Holds a ball screw's thrust bearings and lines the motor's plate up with them. x from that plate, y from the body's centre, z from the bed.
- Body: floor z 10, walls y ±36; rib y 7.5–12.5, 2 high, parallel to the guide. M4 from below at (22, 29.5), (43, 29.5), (65, ±29.5).
- Bearings: axis y −12, z 32; 28 across, x 56–72. Clamp ring on the motor side: 41 across, M3 on a 24 square, spigot entering 1 mm.
- Motor plate: 10 thick; M4 at y 17, 4 mm pins at y 24, z 22 and 42.
- Coupling: 32 across, to x 37. Spanner from above at x 40–50, radius 21.
- Bumpers at x 75: M3 at y −6, z 48.5 and y −18, z 15.5.
- Cover: on z 59, M4 at x 64, y ±12; lips outside y ±24.5.
- Carriage wings: outside y ±34, above z 47.5.

Thrust 1,000 N; crash 2.1 kN on bearings, 4.2 kN on bumpers. 500 yearly.

Bearings and motor must share one axis though they stand 66 mm apart. One piece milled from 6061 does it: a 20 mm block for the bearings, and an arm along the far wall to the motor plate. The bore, the arm's end and the pin holes are cut in the last set-up together.

The arm keeps to y 13–35. That leaves 25 mm from the screw's axis for coupling and spanner.

The bore is 17 mm deep: 16 for the bearings and 1 for the clamp ring's spigot. Behind them stands a 3 mm shoulder with a 24 mm hole. In a crash it sees 2,100 / (π × 28 × 3) = 8 MPa in shear.

The keyway is 5.04 mm wide on the 5 mm rib. Over the block's 20 mm, that play could turn the bore by 0.04 / 20, or 2 mm per metre. So the housing is pushed toward the near wall, against the rib's face at y 12.5, while its screws are tightened: this keeps the bore parallel to the guide. The upper corners are cut back to y ±33 above z 46.5, 1 mm clear of the wings.

The part in build123d (millimetres):

```python
"""Bearing housing. Block for the fixed bearings, with an arm along the far wall that carries the motor plate."""

import math
from build123d import *

AXIS_Y, AXIS_Z = -12, 32
LEAD_IN = 0.5
TAP_DRILL = {3: 2.5, 4: 3.3, 5: 4.2, 6: 5}
DRILL_ANGLE = 140
PLATE_T = 10
FLOOR_Z = 10
RIB_W = 5
PORT_DEPTH = 15
BOLT_Y = 29.5
COVER_TOP = 61
COVER_T = 2
COVER_SCREWS_X, COVER_SCREW_Y = (74, 275), 12
H7 = 0.01  # bores stand in the middle of their tolerance
ARM_SCREWS = [(17, AXIS_Z + s * 10) for s in (-1, 1)]
DOWELS = [(24, AXIS_Z + s * 10) for s in (-1, 1)]
DOWEL_L = 12
DOWEL_OUT = 5
DOWEL_PRESS = 3.98
DOWEL_ROOM = 2
DOWEL_MOUTH = 0.3
GUIDE_Y = 20
RAIL_W = 15
DATUM_Y = GUIDE_Y - RAIL_W / 2
FIXED_X = 65
FIXED_T = 20
FIXED_END = FIXED_X + FIXED_T
FOOT_HALF, SHOULDER_Z, TOWER_HALF, TOWER_Z = 35, 52, 24, COVER_TOP - COVER_T
FOOT_CHAMFER, WING_GAP = 1, 1  # the wings pass over the housing's corners
KEY_PLAY, KEYWAY_Z = 0.04, 12.5  # the housing's keyway on the rib
RETAINER_TAP = 8.5
COVER_TAP = 9.5
BUMPER_TAP = 10
FOOT_TAP = 14
HOUSING_BOLTS = [(32, BOLT_Y), (53, BOLT_Y), *[(FIXED_X + FIXED_T / 2, s * BOLT_Y) for s in (1, -1)]]  # from below
B7001 = (12, 28, 8)
SHOULDER_BORE = 24
RETAINER_T = 4
RETAINER_SPIGOT = 1.5
RETAINER_PITCH = 24
RETAINER_GAP = 0.5  # its flange stays off the housing, so that the screws clamp the outer rings whatever their width
RETAINER_X = FIXED_X - RETAINER_GAP - RETAINER_T
PAIR_X = RETAINER_X + RETAINER_T + RETAINER_SPIGOT
PAIR_END = PAIR_X + 2 * B7001[2]
RETAINER_SCREWS = [(AXIS_Y + i * RETAINER_PITCH / 2, AXIS_Z + j * RETAINER_PITCH / 2) for i in (-1, 1) for j in (-1, 1)]
WING_IN = 34
WING_LOW = 47.5
BUMPERS = [(AXIS_Y + s * 6, AXIS_Z + s * 16.5) for s in (1, -1)]
DOWN = (Align.CENTER, Align.CENTER, Align.MAX)


def across(x):
    """The section plane at x: its coordinates are y and z."""
    return Plane.YZ.offset(x)


def facing(way, points):
    """Places on a face that looks the given way."""
    return [Location(Plane(origin=p, z_dir=way)) for p in points]


def drilled(d, depth, point_d=None, mouth=0):
    """A blind hole down from z = 0, with the drill's point and a lead-in at its mouth."""
    r, tip = d / 2, (point_d or d) / 2
    corners = [(0, 0), (r + mouth, 0), (r, -mouth), (r, -depth), (tip, -depth), (0, -depth - tip / math.tan(math.radians(DRILL_ANGLE / 2)))]
    return turned(corners)


def tapped(d, depth):
    return drilled(d, depth, TAP_DRILL[d])


def bored(d, depth, through=False):
    """A seat down from z = 0 with its lead-in; a through seat has one at each end."""
    r = d / 2
    far = [(r, LEAD_IN - depth), (r + LEAD_IN, -depth)] if through else [(r, -depth)]
    return turned([(0, 0), (r + LEAD_IN, 0), (r, -LEAD_IN), *far, (0, -depth)])


def turned(corners):
    """A body of revolution about z from its corners (radius, z)."""
    points = [(r, 0, z) for r, z in dict.fromkeys(corners)]
    return Solid.revolve(Face(Wire.make_polygon(points)), 360, Axis.Z)


def mirrored(half):
    """A whole outline from its +y half."""
    return [*half, *[(-y, z) for y, z in reversed(half)]]


BLOCK_HALF = [(FOOT_HALF - FOOT_CHAMFER, FLOOR_Z), (FOOT_HALF, FLOOR_Z + FOOT_CHAMFER), (FOOT_HALF, SHOULDER_Z), (TOWER_HALF, SHOULDER_Z), (TOWER_HALF, TOWER_Z)]
LEDGE_Y, LEDGE_Z = WING_IN - WING_GAP, WING_LOW - WING_GAP
HOUSING_HALF = [*BLOCK_HALF[:2], (FOOT_HALF, LEDGE_Z), (LEDGE_Y, LEDGE_Z), (LEDGE_Y, SHOULDER_Z), *BLOCK_HALF[3:]]
ARM_Y = DATUM_Y + KEY_PLAY / 2 + LEAD_IN


def keyway(play, top, mouth=0):
    """Under a block, over the base's rib, with a lead-in at its mouth."""
    near, far = DATUM_Y - RIB_W - play / 2, DATUM_Y + play / 2
    return list(dict.fromkeys([(near - mouth, FLOOR_Z), (near, FLOOR_Z + mouth), (near, top), (far, top), (far, FLOOR_Z + mouth), (far + mouth, FLOOR_Z)]))


face, length = FIXED_X - PLATE_T, FIXED_END - PLATE_T
with BuildPart() as housing:
    with BuildSketch(across(face)):
        Polygon(*mirrored(HOUSING_HALF), *keyway(KEY_PLAY, KEYWAY_Z, LEAD_IN), align=None)
    extrude(amount=FIXED_T)
    with BuildSketch(Plane.YZ):  # arm
        Polygon(*HOUSING_HALF, (ARM_Y, TOWER_Z), (ARM_Y, FLOOR_Z), align=None)
    extrude(amount=face)
    with Locations(facing((-1, 0, 0), [(face, AXIS_Y, AXIS_Z)])):
        add(bored(B7001[1] + H7, PAIR_END - FIXED_X), mode=Mode.SUBTRACT)
        Cylinder(SHOULDER_BORE / 2, FIXED_T, align=DOWN, mode=Mode.SUBTRACT)
    with Locations(facing((-1, 0, 0), [(face, y, z) for y, z in RETAINER_SCREWS])):
        add(tapped(3, RETAINER_TAP), mode=Mode.SUBTRACT)
    with Locations(facing((-1, 0, 0), [(0, y, z) for y, z in ARM_SCREWS])):
        add(tapped(4, PORT_DEPTH), mode=Mode.SUBTRACT)
    with Locations(facing((-1, 0, 0), [(0, y, z) for y, z in DOWELS])):
        add(drilled(DOWEL_PRESS, DOWEL_L - DOWEL_OUT + DOWEL_ROOM, mouth=DOWEL_MOUTH), mode=Mode.SUBTRACT)
    with Locations(facing((1, 0, 0), [(length, y, z) for y, z in BUMPERS])):
        add(tapped(3, BUMPER_TAP), mode=Mode.SUBTRACT)
    with Locations(facing((0, 0, -1), [(x - PLATE_T, y, FLOOR_Z) for x, y in HOUSING_BOLTS])):
        add(tapped(4, FOOT_TAP), mode=Mode.SUBTRACT)
    with Locations([(COVER_SCREWS_X[0] - PLATE_T, s * COVER_SCREW_Y, TOWER_Z) for s in (-1, 1)]):
        add(tapped(4, COVER_TAP), mode=Mode.SUBTRACT)

result = housing.part
```
